Four links, 120 a year, connect a gripper's sliding crosshead to the cranks of its two fingers, one link on each side of each crank. Each joins two parallel stainless pins of 6.95 mm diameter, 16 mm apart, and leans up to 22 degrees as the jaw opens. The crosshead and cranks are 24 mm wide. The claw's side wall is 19 mm from their middle, and the pins' clips and ends need 2.2 mm of that. When the gripper cuts rope, one finger takes the whole 5.6 kN, which pushes on its two links. When it grips, all four share the same force as a pull. The links work in sea water without grease.

A stalled cut puts 2.8 kN of push on each link, or 3.0 kN at the greatest lean. With 4 mm of thickness the pin bears on the hole at 3,000 / (6.95 x 4) = 108 MPa. Gripping pulls with up to 1.5 kN, and the 24 mm2 beside the hole carry 63 MPa.

Between the crank and the pin's clip there are about 4.8 mm, so 4 mm uses the room and leaves play for the link to swing.

I use phosphor bronze because it runs on stainless pins without seizing, and it saves pressing bushes into so small a piece. The ends are rounded to 6.5 mm, which leaves 3 mm round each 7 mm hole, and straight sides join them. The links are milled from plate. Both holes are reamed, since their distance decides whether the two links of a finger share the load.

The part in FreeCAD (millimetres):

```python
"""Jaw link."""

import FreeCAD as App
import Part
from FreeCAD import Vector

LINK = 16
LINK_PIN = 7
LINK_END = 6.5
LINK_THICK = 4


def make_jaw_link():
    outline = Part.Wire([
        Part.LineSegment(Vector(0, -LINK_END, 0), Vector(LINK, -LINK_END, 0)).toShape(),
        Part.Arc(
            Vector(LINK, -LINK_END, 0), Vector(LINK + LINK_END, 0, 0), Vector(LINK, LINK_END, 0)
        ).toShape(),
        Part.LineSegment(Vector(LINK, LINK_END, 0), Vector(0, LINK_END, 0)).toShape(),
        Part.Arc(
            Vector(0, LINK_END, 0), Vector(-LINK_END, 0, 0), Vector(0, -LINK_END, 0)
        ).toShape(),
    ])
    link = Part.Face(outline).extrude(Vector(0, 0, LINK_THICK))
    holes = [Part.makeCylinder(LINK_PIN / 2, LINK_THICK + 2, Vector(x, 0, -1)) for x in (0, LINK)]
    return link.cut(holes)


result = make_jaw_link()
Part.show(result)
```
